A small toy runs on wheels whose rims are made of free rollers, 64 in each toy and so 6.4 million a year. This piece is the inside of one roller and carries its soft tyre. The tyre is 19.2 mm long, with a barrel-shaped bore of 12.2 mm at the middle and 10.1 mm at the ends; it is stretched on over one end and must not creep round or off. The roller turns between two plate faces 23.4 mm apart, in plain ABS seats 3.2 mm across whose bottoms lie 28.2 mm apart. All lengths are centred on the tyre's middle. The toy weighs 6.1 N and may rest on a single roller, on dusty floors and without grease.

With 6.4 million a year, a separate steel axle would cost more than the core, so the core's own ends are the axle. PP slides dry in ABS and is cheap.

The stubs are 3 mm across and 27 mm over their ends, which leaves 0.6 mm at each seat's bottom, or 0.4 mm when the roller has slid to that side; the gate's scar must stay below that. As the wheel rolls, the floor's push moves out to the tyre's end, 9.6 mm from the middle, and the nearer stub, borne 12.6 mm from the middle, takes 6.1 × (12.6 + 9.6) / 25.2 = 5.4 N. About 1.1 mm out from the body, the bending stress is 5.4 × 1.1 / 2.65 = 2.2 MPa, far below PP's yield of about 30 MPa. The body is 23 mm long and so has 0.4 mm of end play.

The tyre's seat follows its barrel shape and is 0.1 mm larger in diameter, 12.3 mm at the middle. The tyre grips on the rims of the three discs and on a narrow strip at each end, about 3.5 mm of its length in all. The toy's weight also presses it on to them, at over three times the stubs' radius, so it turns the core before it slips round. A low flange at each end, 10.5 mm across, keeps it from creeping off, yet lets it be stretched over.

A solid barrel 12 mm thick would cool slowly and sink. Instead, three discs stand on a cross of ribs between the end flanges; discs and ribs are 0.9 mm thick. The mould parts along the axis, so the bays open to both sides without slides.

The part in CadQuery (millimetres):

```python
"""Roller core. A stiff spool: three discs and two end flanges on a cross of ribs carry the tyre, and its own stubs are the axle."""

import math
import cadquery as cq

WHEEL_R = 28.5
BOSS_DRAFT = 0.6
ROLLER_AXIS = 21
ROLLER_LONG = 23
TYRE_LONG, TYRE_WALL, TYRE_GRIP = 19.2, (1.4, 0.8), 0.05  # wall at the waist and at the ends; stretch on the radius
STUB_D = 3
STUB_END = 13.5
CORE_RIB, CORE_RIB_R, CORE_PITCH = 0.9, 4.5, 4.7


def roller_radius(along):
    return math.sqrt(WHEEL_R ** 2 - along ** 2) - ROLLER_AXIS


def roller_barrel(waist, ends):
    """The tyre's length of a roller, less so much on the radius at its waist and at its ends."""
    end = TYRE_LONG / 2
    rim = roller_radius(end) - ends
    return (
        cq.Workplane("XZ")
        .moveTo(rim, -end)
        .threePointArc((roller_radius(0) - waist, 0), (rim, end))
        .lineTo(0, end)
        .lineTo(0, -end)
        .close()
        .revolve(360, (0, 0, 0), (0, 1, 0))
    )


tyre, end, stub, half = TYRE_LONG / 2, ROLLER_LONG / 2, STUB_D / 2, CORE_RIB / 2
flange = roller_radius(end - 0.4)
cap = (
    cq.Workplane("XZ")
    .polyline([(0, tyre), (flange, tyre), (flange, tyre + 0.8), (stub + 0.8, end - 0.3), (stub + 0.7, end), (stub, end), (stub, STUB_END - 0.3), (stub - 0.3, STUB_END), (0, STUB_END)])
    .close()
    .revolve(360, (0, 0, 0), (0, 1, 0))
)
bays = [(s * z0, s * z1) for s in (1, -1) for z0, z1 in ((half, CORE_PITCH - half), (CORE_PITCH + half, tyre - 0.5))]

core = roller_barrel(*(wall - TYRE_GRIP for wall in TYRE_WALL))
core = core.union(cap).union(cap.mirror("XY"))

# the mould opens toward +x and toward -x
for z0, z1 in bays:
    bay = (
        cq.Workplane("YZ", origin=(0, 0, (z0 + z1) / 2))
        .rect(18, abs(z1 - z0))
        .extrude(9, taper=-BOSS_DRAFT)
    )
    core = core.cut(bay).cut(bay.mirror("YZ"))

rib = cq.Workplane("YZ").rect(CORE_RIB, TYRE_LONG).extrude(CORE_RIB_R, taper=BOSS_DRAFT)
core = (
    core.union(cq.Workplane("XY").box(CORE_RIB, 2 * CORE_RIB_R, TYRE_LONG))
    .union(rib)
    .union(rib.mirror("YZ"))
)

result = core
```
